We need a heat sink for the video processor in a small camera drone, 20,000 a year. The chip gives off 3 W in air of up to 40 °C, and its case should stay below 95 °C.

Datum: middle of the main board's underside, y aft, z up. The chip is 14 x 14 mm, centred at y = 7, with its face at z = -1.2. A soft pad, 0.8 mm when pressed, goes on it. Four 2 mm screws at x = ±17, y = -14 and 29 come from below, through sink and board, into the frame.

A 25 x 25 x 6 mm fan blows up from below, centred at y = 7, its top face at z = -9.1. Two M2 screws hold it at x = ±10, y = 17. Keep clear of upright plugs at x = 17.4, y = 6.2 and x = -17.4, y = 9.4, and of the cable plugs, which go in under the board from its edges: at x = 9.4 and -11 in front (y = -32), at x = 10.8, 1.5 and -9.4 behind (y = 32), and at the sides at x = ±21, y = -5.4, at x = -21, y = 3.3, and at x = ±18, y = -20.5.

Three watts need surface in the fan's air. Six fins, 4 mm high and 24 mm long, with the plate between them give about 1,500 mm². At 50 W/m²K that is a rise of 40 K, plus a few kelvin in the pad, so the chip should stay near 85 °C. A test must confirm it.

Die-cast A380 gives fins, pedestal and posts in one shot, all with 3 degrees of draft. The fins are 1.6 mm thick at the root.

A 2 mm pedestal reaches the pad. Four 4 mm posts stand on the board and set that gap, so screw torque can't crush the chip. Their holes are cored, which saves drilling. Only the two fan holes are drilled and tapped M2, in bosses that merge with the outer fins.

Between its screw lugs the 1.1 mm plate is 25 mm wide, which leaves the upright plugs free. It is notched 16 mm wide at front and rear. The rear notch bares the cable plug at x = 1.5. Those at x = 10.8 and -9.4 sit between the board and the rear lugs, which end at the board's edge, so they are drawn out aft and must be less high than the 4 mm gap. The front plugs are free, as the sink ends 15 mm behind the board's front edge. So are the side plugs: those at y = -5.4 and 3.3 lie beside the 25 mm plate, and the middles of those at y = -20.5 are 3.5 mm ahead of the front lugs.

CAD program (CadQuery, mm):

```python
"""Heat sink. z toward the main board from the plate's face."""

import cadquery as cq

SIDES = (1, -1)                     # left, right
DRAFT = 3
MAIN_HOLES = [(s * 17, y) for y in (-14, 29) for s in SIDES]
CHIP_Y = 7
CHIP_W = 14
CHIP_H = 1.2
PAD_GAP = 0.8
SINK_GAP, SINK_T, FIN_H = 4, 1.1, 4
FAN_W = 25
FAN_PITCH = 20
FAN_SCREWS = [(s * FAN_PITCH / 2, CHIP_Y + FAN_PITCH / 2) for s in SIDES]


def rounded(width, height, radius):
    """A rectangle with round corners."""
    return cq.Sketch().rect(width, height).vertices().fillet(radius)


(x, front), (_, rear), web = MAIN_HOLES[0], MAIN_HOLES[-1], FAN_W / 2
half = [(8, CHIP_Y - web), (8, front - 3), (x + 3, front - 3), (x + 3, front + 3), (web, front + 3), (web, rear - 3), (x + 3, rear - 3), (x + 3, rear + 3), (8, rear + 3), (8, CHIP_Y + web)]
outline = half + [(-a, b) for a, b in half[::-1]]
plate = cq.Sketch().polygon(outline + outline[:1]).vertices().fillet(2)
part = cq.Workplane("XY").placeSketch(plate).extrude(-SINK_T, taper=DRAFT)

fin = (
    cq.Workplane("XY", origin=(0, CHIP_Y, 0.5 - SINK_T))
    .placeSketch(rounded(1.6, FAN_W - 1, 0.7))
    .extrude(-FIN_H - 0.5, taper=DRAFT)
)
for side in SIDES:
    for a in (2, 6, 10):
        part = part.union(fin.translate((side * a, 0, 0)))

fan_bosses = (
    cq.Workplane("XY", origin=(0, 0, 0.5 - SINK_T))
    .pushPoints(FAN_SCREWS)
    .circle(4.6 / 2)
    .extrude(-FIN_H - 0.5, taper=DRAFT)
)
pad = (
    cq.Workplane("XY", origin=(0, CHIP_Y, 0))
    .placeSketch(rounded(CHIP_W, CHIP_W, 1.5))
    .extrude(SINK_GAP - CHIP_H - PAD_GAP, taper=DRAFT)
)
main_bosses = cq.Workplane("XY").pushPoints(MAIN_HOLES).circle(5.4 / 2).extrude(SINK_GAP, taper=DRAFT)
part = part.union(fan_bosses).union(pad).union(main_bosses)

main_holes = (
    cq.Workplane("XY", origin=(0, 0, -SINK_T))
    .pushPoints(MAIN_HOLES)
    .circle(2.5 / 2)
    .extrude(SINK_T + SINK_GAP, taper=-2)
)
fan_holes = cq.Workplane("XY").pushPoints(FAN_SCREWS).circle(2 / 2).extrude(-SINK_T - FIN_H)      # M2

result = part.cut(main_holes).cut(fan_holes)
```
